Along each side of a long machine bed runs a row of light-coloured sheet covers, one every 1606 mm and each 270 mm high, and this piece is a second skin in a contrasting colour that takes the knocks from trolleys and tube bundles. It shares the cover's own M6 button screws, which sit at the cover's middle and 600 mm to either side, 190 mm above its lower edge. Pieces on neighbouring covers should read as one unbroken stripe, the covers' bent edges at top and bottom stay visible, and 800 are needed a year.

A stripe in a second colour could be masked and sprayed on the cover, but masking costs labour on every piece and the paint still takes the knocks. A separate panel is coated in one colour and can be changed when it is dented.

It is a plain 2 mm DC01 sheet, laser cut and powder coated, with no bends because the cover behind it keeps it flat.

- **Length 1605 mm:** on a pitch of 1606 mm this leaves a joint of 1 mm, so the stripe looks continuous. For the same reason the corners are square.
- **Height 207 mm:** it leaves 45 mm of cover below and 18 mm above, clear of both bends.
- **Holes:** three of 6.6 mm for the cover's own M6 screws, so the panel adds no fasteners.

The part in CadQuery (millimetres):

```python
"""Tube bed middle panel. y counts from the cover's middle and z from the floor; the cover's lower edge is at z = 160."""

import cadquery as cq

SKIN = 2
CLEAR = {3: 3.4, 4: 4.5, 5: 5.5, 6: 6.6, 8: 9, 10: 11, 12: 13.5, 20: 22}
TB_BATTEN_Z = 350
TB_COVER_L = 1606
TB_COVER_HOLES = (-600, 0, 600)
TB_STRIPE_Z = (205, 412)

half = TB_COVER_L / 2 - 0.5

result = (
    cq.Workplane("YZ", origin=(-SKIN / 2, 0, 0))
    .moveTo(-half, TB_STRIPE_Z[0])
    .lineTo(half, TB_STRIPE_Z[0])
    .lineTo(half, TB_STRIPE_Z[1])
    .lineTo(-half, TB_STRIPE_Z[1])
    .close()
    .pushPoints([(y, TB_BATTEN_Z) for y in TB_COVER_HOLES])
    .circle(CLEAR[6] / 2)
    .extrude(SKIN)
)
```
